This shield closes the drive end of a servo motor and carries it on the machine. Distances run rearward from the flange face. The machine offers a 95 mm bore for a 3 mm spigot and four M8 threads on a 130 mm circle, one towards each corner of a mounting face 116 mm square. The housing meets the shield at 12.5 mm, with a 99 mm bore, a 3 mm dowel 53.8 mm below the axis, and four M5 screws 48.2 mm to either side and 28 mm up and down, which reach forward to 5 mm.

A 52 x 7 mm shaft seal starts at 1.5 mm. A 55 x 13 mm ball bearing lies from 11 to 24 mm under a 76 mm clamping ring with four M4 screws on a 63.6 mm circle. The bearing brings 1,040 N sideways and 300 N along the shaft; the motor's peak torque is 15 N m. Expect 105 °C and coolant jets, and 8,000 pieces a year.

Seal, bearing, spigot and housing must share one axis, so one piece holds all four. At 8,000 a year it is die-cast in A380, with 0.5 mm left for turning on the seats and faces.

The flange is 8.5 mm thick. Between hub and rim the web is only 2.8 mm, because ribs stiffen it: eight in the front recess and eight behind, set between them. Pockets thin the pad that meets the housing and leave bosses for the tie screws and the dowel.

The bearing seat is bored to N6, with a 5 mm wall round it. The hub ends at 23.8 mm, so the ring stands 0.2 mm proud and the clamping ring bears on it first. The spigot is held to 0.03 mm of the bearing seat.

The register is 98.92 mm across, 0.08 mm under the housing's bore. Its groove leaves 1.2 mm for a 1.5 mm O-ring, a squeeze of a fifth. The M5 threads are 9 mm deep, so the screws hold over 7.5 mm.

The model, in build123d:

```python
"""Front shield."""

import math
from functools import cache
from build123d import *

FLANGE, FLANGE_T, FLANGE_R, FLANGE_DRAFT = 116, 8.5, 9, 4
MOUNT_PCD, MOUNT_D = 130, 9
SPIGOT_D, SPIGOT_H = 95, 3
RECESS_D, RECESS_FLOOR = 85, 5
HUB_D, HUB_FACE = 58.5, 1
RIBS, RIB_W, RIB_TOP = 8, 2.6, 2
STOCK = 0.5  # on the machined faces of the castings
LEAD = 0.5  # lead-in chamfers
HOUSING_Y = 12.5
CROWN, CROWN_R, HOLLOW_R, EDGE_R = 57, 175, 9.5, 1.5
FRONT_REGISTER = 99
REGISTER_L, REGISTER_PLAY = 7, 0.08
TIE_X = 48.2
TIE_Y = 28
TIE_D = 5
TIE_THREAD = 9
DOWEL_AT = (0, -53.8)
DOWEL_D = 3
DOWEL_DEPTH = 5.5
GROOVE_W = 2
GROOVE_DEPTH = 1.2
GROOVE_FROM = 2.5
SEAL_D = 52
SEAL_W = 7
SEAL_Y = 1.5
FRONT_BEARING, FRONT_BEARING_Y = (30, 55, 13), 11
FRONT_BEARING_END = FRONT_BEARING_Y + FRONT_BEARING[2]
CLAMP_D = 76
CLAMP_PROUD = 0.2
CLAMP_AT = 31.8
CLAMP_BOSS_R = 3.8
CLAMP_M = 4
CLAMP_THREAD = 10
FRONT_WEB, FRONT_HUB_D, SHOULDER_D = 7.8, 65, 49
FRONT_HUB_END = FRONT_BEARING_END - CLAMP_PROUD
POCKET_RIM, POCKET_FLOOR = 2, 4
LOCKED_FIT = 0.025
PITCH = {2.5: 0.45, 3: 0.5, 4: 0.7, 5: 0.8, 8: 1.25}
TAP_DRILL = {2.5: 2.05, 3: 2.5, 4: 3.3, 5: 4.2, 8: 6.8}
DOWN = (Align.CENTER, Align.CENTER, Align.MAX)


def polar(r, angle):
    return r * math.cos(math.radians(angle)), r * math.sin(math.radians(angle))


def lean(height, angle):
    return height * math.tan(math.radians(angle))


def four(x, y):
    return [(x, y), (-x, y), (-x, -y), (x, -y)]


MOUNT_HOLES = [polar(MOUNT_PCD / 2, 45 + 90 * k) for k in range(4)]
HOLLOW_WALL = MOUNT_HOLES[0][0] - HOLLOW_R
TIE_HOLES = four(TIE_X, TIE_Y)
CLAMP_HOLES = [polar(CLAMP_AT, 180 / RIBS + 90 * k) for k in range(4)]


def half_section(points, radius=0):
    """Half a section through the z axis, from (r, z) corners; a corner with a third number is rounded to it."""
    with BuildSketch(Plane.XZ) as section:
        Polygon(*[p[:2] for p in points], align=None)
        for p in points:
            if len(p) > 2 or radius:
                fillet(section.vertices().sort_by_distance((*p[:2], 0))[0], p[2] if len(p) > 2 else radius)
    return section.sketch


def ring_section(inner, outer, z0, z1):
    return half_section([(inner / 2, z0), (outer / 2, z0), (outer / 2, z1), (inner / 2, z1)])


def drill_depth(d, thread):
    """The tap drill runs 1.6 pitches past the thread."""
    return round(thread + 1.6 * PITCH[d], 1)


def drilled(d, depth):
    """A blind hole down from z = 0, with a 140 degree point."""
    with BuildPart() as hole:
        revolve(half_section([(0, 0), (d / 2, 0), (d / 2, -depth), (0, -depth - lean(d / 2, 20))]), Axis.Z)
    return hole.part


def tapped(d, thread):
    """A blind tapped hole down from z = 0."""
    with BuildPart() as hole:
        add(drilled(TAP_DRILL[d], drill_depth(d, thread)))
        revolve(ring_section(0, d, -thread, 0), Axis.Z)
    return hole.part


def cast_rib(width, top, foot, r0, r1):
    """A radial rib along x that stands on the level foot and ends at the level top, with draft and fillets."""
    way = math.copysign(1, top - foot)
    root, foot = width / 2 + lean(abs(top - foot), 4), foot - 0.05 * way
    with BuildPart() as rib:
        with BuildSketch(Plane.YZ.offset(r0)) as section:
            side = [(root + 1, foot - way), (root + 1, foot), (root, foot), (width / 2, top)]
            Polygon(*side, *[(-x, z) for x, z in reversed(side)], align=None)
            fillet([v for v in section.vertices() if abs(abs(v.X) - root) < 0.01], 0.8)
            fillet([v for v in section.vertices() if abs(v.Y - top) < 0.01], 0.5)
        extrude(amount=r1 - r0, dir=(1, 0, 0))
    return rib.part


@cache
def body_outline():
    """Four crowned faces, and corners hollowed so that a key reaches the mounting screws."""
    with BuildSketch() as outline:
        Rectangle(FLANGE, FLANGE)
        for k in range(4):
            with Locations(polar(CROWN - CROWN_R, 90 * k)):
                Circle(CROWN_R, mode=Mode.INTERSECT)
        with Locations(*four(HOLLOW_WALL + FLANGE / 4, HOLLOW_WALL + FLANGE / 4)):
            RectangleRounded(FLANGE / 2, FLANGE / 2, HOLLOW_R, mode=Mode.SUBTRACT)
        fillet([v for v in outline.vertices() if max(abs(v.X), abs(v.Y)) > HOLLOW_WALL + HOLLOW_R + 1], EDGE_R)
    return outline.sketch


def drafted(sketch, z, height, angle, radius=0):
    """An outline drawn from the level z over height (up or down), narrowing by the draft angle; radius rounds its far edge."""
    with BuildPart() as prism:
        with BuildSketch(Plane.XY.offset(z)):
            add(sketch)
        extrude(amount=height)
        draft([f for f in prism.faces() if abs(f.normal_at().Z) < 0.01], Plane((0, 0, z), z_dir=(0, 0, math.copysign(1, height))), angle)
        if radius:
            fillet(prism.edges().group_by(Axis.Z)[-1 if height > 0 else 0], radius)
    return prism.part


FRONT_REGISTER_R = (FRONT_REGISTER - REGISTER_PLAY) / 2
FRONT_SEAT_R = (FRONT_BEARING[1] - LOCKED_FIT) / 2
FRONT_REGISTER_END = HOUSING_Y + REGISTER_L
FRONT_GROOVE_Y = HOUSING_Y + GROOVE_FROM
SPIGOT_CUT = [(SPIGOT_D / 2 - LEAD, -SPIGOT_H), (SPIGOT_D / 2, LEAD - SPIGOT_H), (SPIGOT_D / 2, 0)]
SEAL_CUT = [(SEAL_D / 2 + 0.3, HUB_FACE), (SEAL_D / 2, HUB_FACE + 0.8), (SEAL_D / 2, SEAL_Y + SEAL_W), (SHOULDER_D / 2, SEAL_Y + SEAL_W)]
FRONT_REGISTER_CUT = [(FRONT_REGISTER_R - LEAD, FRONT_REGISTER_END), (FRONT_REGISTER_R, FRONT_REGISTER_END - 1), (FRONT_REGISTER_R, HOUSING_Y)]
FRONT_SEAT_CUT = [(FRONT_SEAT_R + LEAD, FRONT_HUB_END), (FRONT_SEAT_R, FRONT_HUB_END - 1), (FRONT_SEAT_R, FRONT_BEARING_Y),
                  (SHOULDER_D / 2, FRONT_BEARING_Y), (SHOULDER_D / 2, SEAL_Y + SEAL_W)]


def pad_pockets():
    """A channel round the register, broken by the bosses of the tie screws and the dowel."""
    with BuildSketch() as face:
        with Locations((0, CROWN - CROWN_R)):
            Circle(CROWN_R - POCKET_RIM)
        Rectangle(2 * (HOLLOW_WALL - POCKET_RIM), FLANGE, align=(Align.CENTER, Align.MIN), mode=Mode.INTERSECT)
    with BuildSketch() as pockets:
        with PolarLocations(0, 4):
            add(face.sketch)
        Circle(MOUNT_PCD / 2 - HOLLOW_R - POCKET_RIM)
        Circle(FRONT_REGISTER / 2 + 1.1, mode=Mode.SUBTRACT)
        for at, width in (*[(at, 2 * TIE_D + 1) for at in TIE_HOLES], (DOWEL_AT, 2.4 * DOWEL_D)):
            with Locations(at):
                Trapezoid(width + 6, 4 * TIE_D, 72, rotation=math.degrees(math.atan2(at[1], at[0])) + 90, mode=Mode.SUBTRACT)
        fillet(pockets.vertices(), 1)
    return pockets.sketch


@cache
def front_shield_casting():
    hub, seat, ring = HUB_D / 2, FRONT_BEARING[1] / 2 - STOCK, FRONT_REGISTER_R - 3.6
    with BuildPart() as casting:
        # flange, and the pad that meets the housing
        with BuildSketch(mode=Mode.PRIVATE) as square:
            RectangleRounded(FLANGE, FLANGE, FLANGE_R)
        add(drafted(square.sketch, FLANGE_T, -FLANGE_T - STOCK, FLANGE_DRAFT))
        add(drafted(body_outline(), FLANGE_T, HOUSING_Y + STOCK - FLANGE_T, 3))
        Cylinder(SPIGOT_D / 2, 2 * FRONT_HUB_END, mode=Mode.SUBTRACT)
        # spigot, recess, web, hub and register
        revolve(half_section([
            (SEAL_D / 2 - STOCK, HUB_FACE - STOCK), (hub, HUB_FACE - STOCK), (hub + 0.4, RECESS_FLOOR, 1), (RECESS_D / 2 - 0.6, RECESS_FLOOR, 1),
            (RECESS_D / 2, -SPIGOT_H - STOCK), (SPIGOT_D / 2 + STOCK, -SPIGOT_H - STOCK), (SPIGOT_D / 2 + STOCK + 0.2, -STOCK),
            (FRONT_REGISTER_R + STOCK + 0.2, HOUSING_Y + STOCK), (FRONT_REGISTER_R + STOCK - 0.1, FRONT_REGISTER_END + STOCK),
            (ring + 0.6, FRONT_REGISTER_END + STOCK), (ring, FRONT_WEB, 1), (FRONT_HUB_D / 2 + 0.8, FRONT_WEB, 1.5),
            (FRONT_HUB_D / 2, FRONT_HUB_END + STOCK), (seat + 0.2, FRONT_HUB_END + STOCK), (seat - 0.5, FRONT_BEARING_Y + STOCK, 0.8),
            (SHOULDER_D / 2 - STOCK + 0.1, FRONT_BEARING_Y + STOCK), (SHOULDER_D / 2 - STOCK - 0.1, FLANGE_T),
            (SHOULDER_D / 2 - STOCK, SEAL_Y + SEAL_W - STOCK), (SEAL_D / 2 - STOCK - 0.45, SEAL_Y + SEAL_W - STOCK, 0.8)]), Axis.Z)
        # pockets that thin the pad
        for pocket in pad_pockets().faces():
            add(drafted(pocket, HOUSING_Y + STOCK, POCKET_FLOOR - HOUSING_Y - STOCK, 2.5, 0.6), mode=Mode.SUBTRACT)
        # bosses for the bearing cap's screws
        with Locations(*CLAMP_HOLES):
            add(cast_boss(CLAMP_BOSS_R, FRONT_WEB, FRONT_HUB_END + STOCK, 1.5))
        # cored leads for the drills
        with Locations(*[(x, y, FRONT_HUB_END + STOCK) for x, y in CLAMP_HOLES]):
            Cone(1.2, 1.6, CLAMP_THREAD - 2, align=DOWN, mode=Mode.SUBTRACT)
        with Locations(*[(x, y, HOUSING_Y + STOCK) for x, y in TIE_HOLES]):
            Cone(1.45, 1.95, TIE_THREAD, align=DOWN, mode=Mode.SUBTRACT)
        with Locations(*[(x, y, FLANGE_T) for x, y in MOUNT_HOLES]):
            Cone(MOUNT_D / 2 - 0.3, MOUNT_D / 2 - 0.9, FLANGE_T + STOCK, align=DOWN, mode=Mode.SUBTRACT)
        # ribs in the recess, and behind the web
        with PolarLocations(0, RIBS):
            add(cast_rib(RIB_W, RIB_TOP, RECESS_FLOOR, hub - 1, RECESS_D / 2 + 1))
        with PolarLocations(0, RIBS, 180 / RIBS):
            add(cast_rib(2.2, FRONT_REGISTER_END - 2, FRONT_WEB, FRONT_HUB_D / 2 - 1, ring + 1))
    return casting.part


def cast_boss(r, foot, top, angle=3):
    root = r + lean(top - foot, angle)
    with BuildPart() as boss:
        revolve(half_section([(0, foot - 1), (root + 1, foot - 1), (root + 1, foot), (root, foot, 0.8), (r, top), (0, top)]), Axis.Z)
    return boss.part


far, before, behind = FLANGE, -SPIGOT_H - 1, FRONT_HUB_END + 1
with BuildPart() as shield:
    add(front_shield_casting())
    # flange face, spigot, hub face and seal bore
    revolve(half_section([(0, before), (0, SEAL_Y + SEAL_W), *SEAL_CUT[::-1], (HUB_D / 2 + 2, HUB_FACE), (HUB_D / 2 + 2, -SPIGOT_H), *SPIGOT_CUT, (far, 0), (far, before)]), Axis.Z, mode=Mode.SUBTRACT)
    # bearing seat, register and joint face
    revolve(half_section([(0, behind), (0, SEAL_Y + SEAL_W), *FRONT_SEAT_CUT[::-1], (CLAMP_D / 2, FRONT_HUB_END), (CLAMP_D / 2, FRONT_REGISTER_END),
                          *FRONT_REGISTER_CUT, (far, HOUSING_Y), (far, behind)]), Axis.Z, mode=Mode.SUBTRACT)
    revolve(ring_section(FRONT_REGISTER - 2 * GROOVE_DEPTH, FLANGE, FRONT_GROOVE_Y, FRONT_GROOVE_Y + GROOVE_W), Axis.Z, mode=Mode.SUBTRACT)
    with Locations(*MOUNT_HOLES):
        Hole(MOUNT_D / 2)
    with Locations(*[(x, y, HOUSING_Y) for x, y in TIE_HOLES]):
        add(tapped(TIE_D, TIE_THREAD), mode=Mode.SUBTRACT)
    with Locations(*[(x, y, FRONT_HUB_END) for x, y in CLAMP_HOLES]):
        add(tapped(CLAMP_M, CLAMP_THREAD), mode=Mode.SUBTRACT)
    with Locations((*DOWEL_AT, HOUSING_Y)):
        add(drilled(DOWEL_D, DOWEL_DEPTH), mode=Mode.SUBTRACT)

result = shield.part
```
